- Brings the air from a trumpet's main slide back into its valves.
- Datum: centre of the slide tube's mouth; x toward the bell, y up, z to the player's right.
- Slide tube: socket 12.1 mm in bore, 4 mm deep, open toward +x.
- Valve sleeve: outer face centred at (11.9, -26.5, -19.0), also open toward +x, 12.1 mm bore, 4 mm free depth.
- A 12 mm tube stands upright at x = 40, z = 0 and must not be touched.
- Adjoining bores are about 11 mm.
- Soft-soldered at both ends; 0.2 bar of wet breath; no moving load.
- Yearly need: 500.

Both sockets face the same way, 32.6 mm apart across the axis, so one half-circle of 16.3 mm radius joins them in a slanting plane. That is 1.36 tube diameters, which 12 mm tube can still take, so no casting is needed.

The outside of the bend stretches by 6 / 16.3 = 37 per cent. Half-hard tube would tear, so I use annealed 70/30 brass, filled with pitch for bending, then balled out round and stress-relieved. The wall is 0.6 mm, leaving a 10.8 mm bore, to allow for thinning.

The bend starts 12.5 mm from the datum, just beyond the valve sleeve, so both soldered ends are straight. The slant carries the crown away from the upright tube and leaves about 1.7 mm between them.

The model, in CadQuery:

```python
"""Entry bow. The origin is the centre of its upper end, 4 mm inside the slide tube: x = -4 from the brief's datum, with the same axes."""

from math import cos, radians, sin
import cadquery as cq

X = cq.Vector(1, 0, 0)
TUBE = 12
TIGHT_BORE = 10.8
LAP = 4
KNUCKLE_R = 7.5
PITCH = 25
CASING = 20
SKEW = 30
INLET_Y = 49
RIGHT = 25
MAIN_Y = (18.5, 75.5)
MAIN_X = 34
ENTRY_BOW_X = 46.5

INLET = cq.Vector(
    PITCH + CASING / 2 * cos(radians(SKEW)) + KNUCKLE_R * sin(radians(SKEW)) + 0.5,
    INLET_Y,
    CASING / 2 * sin(radians(SKEW)) + KNUCKLE_R * (1 - cos(radians(SKEW))),
)
ENTRY_AT = cq.Vector(MAIN_X - LAP, MAIN_Y[1], RIGHT)

across = cq.Vector(0, INLET.y - ENTRY_AT.y, INLET.z - ENTRY_AT.z)
run = ENTRY_BOW_X - ENTRY_AT.x
back = ENTRY_BOW_X - INLET.x - LAP
radius = across.Length / 2

path = (
    cq.Workplane(cq.Plane(origin=(0, 0, 0), xDir=X, normal=X.cross(across)))
    .moveTo(0, 0)
    .lineTo(run, 0)
    .threePointArc((run + radius, radius), (run, 2 * radius))
    .lineTo(run - back, 2 * radius)
)

result = cq.Workplane("YZ").circle(TUBE / 2).circle(TIGHT_BORE / 2).sweep(path)
```
